- Takes a robot's wrist-bend drive from a mitre gear to a toothed belt, while a 17 mm shaft for the next joint turns inside it.
- Datum: the mitre gears' apex, distances along the axis.
- Mitre gear: 30 mm bore, 6 mm key, from 37 to 56.
- Ball bearing 6006 (30 mm bore): 56 to 69.
- Needle bearing inner ring (35 mm bore): 107 to 128.
- These two bearings stand in a fixed cartridge, which ends at 131.5.
- Belt HTD 8M, 12 mm wide, middle at 147, driving a 24-tooth pulley one to one. An idler with flanges guides it.
- The inner shaft's bearing 6302 (42 mm outside): 137 to 150. Its 17 × 23 × 3 lip seal sits at the gear end.
- 34 N m peak; both belts together pull the end sideways with about 1.5 kN, which puts 2.3 kN on the needle bearing (estimates).
- 60 a year.

Gear seat, two bearing seats and belt teeth must all run true to each other, so they belong on one turned piece of C45. The teeth and key seat are milled afterwards.

Diameters rise from the gear end: 30 mm for gear and ball bearing, 35 for the needle ring, then the rim. Everything goes on from one side, the gear and both bearing rings under a press. A groove in front of the needle ring takes a snap ring.

The belt overhangs the needle bearing by 29.5 mm. That makes 1,500 × 0.0295 = 44 N m, and 12 MPa in the 35 mm tube with its 20 mm bore.

The rim has 24 teeth, to match its partner, and one 67 mm flange on the inner side. The 6302 sits inside the rim, nearly under the belt, behind a circlip.

The 20 mm bore clears the inner shaft by 1.5 mm. At the gear end it opens to 23 for the lip seal, which leaves only about 1 mm under the tip of the key seat.

The model, in CadQuery:

```python
"""Cross pulley."""

import math
import cadquery as cq

O = (0, 0)
BREAK = 0.4  # chamfer on turned edges
SEAT = 0.008
HOUSED = 0.004


def polar(r, angle, centre=O):
    return centre[0] + r * math.cos(math.radians(angle)), centre[1] + r * math.sin(math.radians(angle))


def turned_by(points, angle):
    return [(*polar(math.hypot(x, y), angle + math.degrees(math.atan2(y, x))), r) for x, y, r in points]


KEY_WIDTH, KEY_LENGTH, KEY_DEPTH = 6, 16, 2.5  # depth in the shaft
NEEDLE_BEARING = (35, 55, 21)  # NA4907
SMALL_SEAL = (17, 23, 3)
BELT_PITCH, BELT_W, BELT_LAND = 8, 12, 0.7  # belts and pulleys
GROOVE_R, GROOVE_DEPTH, GROOVE_FLANK, TIP_R = 2.7, 3.6, 9, 0.9  # the groove of ISO 13050 H8M
WRIST_TEETH = 24


def over_teeth(teeth):
    """As turned, with a skim left for the cutter."""
    return round(teeth * BELT_PITCH / math.pi - 2 * BELT_LAND + 0.4, 1)


def pulley_outline(teeth):
    """Each groove is a round root between two rounded tips."""
    rim = teeth * BELT_PITCH / (2 * math.pi) - BELT_LAND
    root = rim - GROOVE_DEPTH + GROOVE_R
    foot = cq.Vector(*polar(GROOVE_R + TIP_R, 90 + GROOVE_FLANK, (root, 0)))
    along = cq.Vector(*polar(1, GROOVE_FLANK))
    tip = foot + along * (math.sqrt(foot.dot(along) ** 2 - foot.Length ** 2 + (rim - TIP_R) ** 2) - foot.dot(along))
    return [c for k in range(teeth) for c in turned_by([(tip.x, -tip.y, TIP_R), (root, 0, -GROOVE_R), (tip.x, tip.y, TIP_R)], 360 * k / teeth)]


FACE = BELT_W / 2 + 1
INNER_BEARING = (30, 37)
OUTER_BEARING = (56, 69)
SNAP_SLOT = 1.6
BEND_BELT = 147  # the middle of this belt, on z
NEEDLE_FACE, CARTRIDGE_END = 128, 131.5
NEEDLE_SEAT = NEEDLE_FACE - NEEDLE_BEARING[2]  # both belts' pull puts 2300 N on the needles, which last 28000 h at top speed; a 6302, under 720 N, lasts 20000 h
SNAP_GROOVE_D = 33.9  # SW35
PULLEY_SEAT = (BEND_BELT - 10, BEND_BELT + 3)  # of the bearing inside each pulley
CLIP_GROOVE_D, CLIP_SLOT = 44.5, 1.85
WRIST_RIM = [(54, BEND_BELT - FACE - 3), (67, BEND_BELT - FACE), (over_teeth(WRIST_TEETH), BEND_BELT + FACE)]
WRIST_BORE = [(20, PULLEY_SEAT[0] - 3), (34, PULLEY_SEAT[0]), (42 - HOUSED, BEND_BELT + FACE)]
# steps of (diameter, up to z)
OUTSIDE = [(30 + SEAT, OUTER_BEARING[1]), (34, NEEDLE_SEAT - 5), (35 + SEAT, NEEDLE_FACE), (41, CARTRIDGE_END + 1), *WRIST_RIM]
INSIDE = [(SMALL_SEAL[1], INNER_BEARING[1] + 4), *WRIST_BORE]
LARGE_SEAT = 47.5
KEY_SEAT_D = 30


def arcs(outline):
    """Start, middle and end of each corner's arc; straight lines join them."""
    normals = [math.degrees(math.atan2(d - b, c - a) - math.acos((r - s) / math.hypot(c - a, d - b)))
               for (a, b, r), (c, d, s) in zip(outline, [*outline[1:], outline[0]])]
    out = []
    for k, (a, b, r) in enumerate(outline):
        first, last = normals[k - 1], normals[k]
        sweep = (last - first) % 360 if r > 0 else -((first - last) % 360)
        out.append([polar(r, first + sweep * f, (a, b)) for f in (0, 0.5, 1)])
    return out


def broken(d, other, inward):
    """Height and length of the chamfer where a step ends beside another; a low step is all chamfer. inward is 1 on the outside, -1 in a bore."""
    rise = 1 if other is None else inward * (d - other) / 2
    if rise <= 0:
        return 0, 0
    return (rise, max(rise, BREAK)) if rise < 0.85 else (BREAK, BREAK)


def steps(start, diameters, inward):
    """(r, z) along one skin of a turned piece."""
    out, z = [], start
    for k, (d, end) in enumerate(diameters):
        r = d / 2
        before = diameters[k - 1][0] if k else None
        after = diameters[k + 1][0] if k + 1 < len(diameters) else None
        size, length = broken(d, before, inward)
        out += [(r - inward * size, z), (r, z + length)]
        size, length = broken(d, after, inward)
        out += [(r, end - length), (r - inward * size, end)]
        z = end
    return [p for k, p in enumerate(out) if not k or math.dist(p, out[k - 1]) > 1e-6]


def lathe_profile(start, outside, inside):
    return steps(start, outside, 1) + steps(start, inside, -1)[::-1]


def belt_grooves(teeth, middle):
    """What the cutter takes away around the teeth."""
    bows = arcs(pulley_outline(teeth))
    blank = cq.Workplane("XY", origin=(0, 0, middle - FACE)).circle(over_teeth(teeth) / 2 + 1).moveTo(*bows[-1][2])
    for start, mid, end in bows:
        blank = blank.lineTo(*start).threePointArc(mid, end)
    return blank.close().extrude(2 * FACE)


key_seat = (
    cq.Workplane(cq.Plane(origin=(KEY_SEAT_D / 2 - KEY_DEPTH, 0, LARGE_SEAT), xDir=(0, 0, 1), normal=(1, 0, 0)))
    .slot2D(KEY_LENGTH, KEY_WIDTH)
    .extrude(KEY_DEPTH + 1)
)
clip_groove = cq.Workplane("XY", origin=(0, 0, PULLEY_SEAT[1])).circle(CLIP_GROOVE_D / 2).extrude(CLIP_SLOT)
snap_groove = (
    cq.Workplane("XY", origin=(0, 0, NEEDLE_SEAT - SNAP_SLOT))
    .circle(SNAP_GROOVE_D / 2 + 10)
    .circle(SNAP_GROOVE_D / 2)
    .extrude(SNAP_SLOT)
)

result = (
    cq.Workplane("XZ")
    .polyline(lathe_profile(INNER_BEARING[1], OUTSIDE, INSIDE))
    .close()
    .revolve(360, (0, 0, 0), (0, 1, 0))
    .cut(belt_grooves(WRIST_TEETH, BEND_BELT))
    .cut(key_seat)
    .cut(clip_groove)
    .cut(snap_groove)
)
```
